- Passes the pull of one end screw to the hub of a small turntable, and so clamps hub, bearing and drive shaft together.
- Datum: the turning axis and the floor of the round well in the hub.
- Well: 18 mm across. The platform closes it 6.5 mm above the floor.
- In the floor is the hub's 12 mm bore, with a 4 mm wide keyway that reaches 7.8 mm from the axis. The hub is anodised aluminium.
- Shaft: it ends 0.5 mm below the floor and must not be touched. It has an M4 thread in its end.
- Load: the screw is tightened to 2 N·m, or about 2 / (0.22 x 0.004) = 2.3 kN.
- Clean room, 15 to 30 °C; 40 a year.

An M4 head is smaller than the hub's 12 mm bore, so something has to bridge it. This disc is 17 mm across: it covers the keyway's corners, 8.05 mm from the axis, and has 0.5 mm of room in the well. It bears on about 106 mm² of aluminium, and 2300 / 106 = 22 MPa is harmless there.

The thickness is 4 mm. Taking the disc as a beam across its middle, the screw bends it to roughly 2300 x 3.9 / π / (8 x 4² / 6) = 130 MPa. I choose 17-4PH, bought aged, which yields far above that and needs no heat treatment or plating.

The hole is countersunk. A cylinder head, 4 mm high, would make 8 mm with the washer, and there are only 6.5 mm under the platform. A countersunk head ends level with the top and also centres the disc.

It is turned from bar, parted off, and faced on the side that bears.

The part in OpenSCAD (millimetres):

```openscad
// Hub washer.

$fn = 96;

CLEAR = 4.5;  // M4
HUB_WASHER_D = 17;
HUB_WASHER_T = 4;
HUB_SINK_D = 8.96;  // ISO 10642 M4: at 2 N m it clamps hub, bearing and drive shaft with 2.3 kN

module washer() {
    sink_depth = (HUB_SINK_D - CLEAR) / 2;  // 90 degree countersink

    rotate_extrude()
        polygon([
            [CLEAR / 2, 0],
            [HUB_WASHER_D / 2, 0],
            [HUB_WASHER_D / 2, HUB_WASHER_T],
            [HUB_SINK_D / 2, HUB_WASHER_T],
            [CLEAR / 2, HUB_WASHER_T - sink_depth]
        ]);
}

washer();
```
